- A therapist turns this wheel by hand to set the length of an exoskeleton's shank.
- It sits on the upper end of an upright M10 × 1.5 screw, which ends in an M8 × 1.25 stub, 11 mm long, above a shoulder. Wheel and screw must turn as one, both ways.
- Under it lies a needle thrust bearing, 24 mm across, from which the lower leg hangs: 110 N while it is being set, 220 N in a fall into the tether.
- A wall stands 22 mm from the screw's axis. Above, the space is free but for a curl of the knee's cable, 10 mm thick, which at a shank length of 412 mm passes 14 mm from the axis, a good 40 mm above the screw's shoulder. Its lower end moves with the lower leg, so the curl shifts as the length is set.
- Full travel is 110 mm, or 73 turns, so a socket or crank should fit too.
- Indoors, wiped down daily; 60 a year.

Lifting 110 N on an M10 thread takes about 0.11 N m, or 5 to 6 N at a 20 mm radius, which fingers can do. So the wheel is 40 mm across, and clears the wall by 2 mm. Twelve flutes, 2 mm deep, give grip.

For the long run of 73 turns, a hexagon of 13 mm across flats stands 6 mm above the rim and takes a common socket. At about 18 mm across, the socket passes the cable by 5 mm at a shank length of 412 mm; an extension of 75 mm brings the crank above the cable's curl. At other lengths the curl may come closer, so the therapist's free hand must keep it off socket and crank.

The wheel is 10.5 mm thick and, with its hexagon, threaded M8 right through, so all of the stub's thread is engaged. A thread alone would unscrew in one direction. An M4 set screw from the rim therefore bears on the stub; its hole is opened to 5 mm over the outer 4 mm.

Flutes, hexagon and bore are milled from 6061, which the loads hardly stress, and anodised against wear and cleaning.

The part in CadQuery (millimetres):

```python
"""Shank wheel."""

import math
import cadquery as cq

SHANK_WHEEL_D = 40
WHEEL_T = 10.5
WHEEL_HEX = (13, 6)

WHEEL_SET = (16, 0, WHEEL_T / 2)


def fluted_wheel(d, flutes):
    wheel = (
        cq.Workplane("XY")
        .circle(d / 2)
        .extrude(WHEEL_T)
        .cut(
            cq.Workplane("XY")
            .polarArray(d / 2 + 2.5, 180 / flutes, 360, flutes)
            .circle(4.5)
            .extrude(WHEEL_T)
        )
    )
    seat = cq.Workplane("YZ", origin=WHEEL_SET)
    return (
        wheel
        .cut(seat.circle(2.5).extrude(d / 2))
        .cut(seat.circle(2).extrude(-WHEEL_SET[0]))
    )


def make_shank_wheel():
    """Its underside, at Z = 0, lies on the screw's shoulder; its hexagon takes a socket for a long run."""
    flats, height = WHEEL_HEX
    hexagon = (
        cq.Workplane("XY", origin=(0, 0, WHEEL_T))
        .polygon(6, 2 * flats / math.sqrt(3))
        .extrude(height)
    )
    bore = cq.Workplane("XY").circle(8 / 2).extrude(WHEEL_T + height)
    return fluted_wheel(SHANK_WHEEL_D, 12).union(hexagon).cut(bore)


result = make_shank_wheel()
```
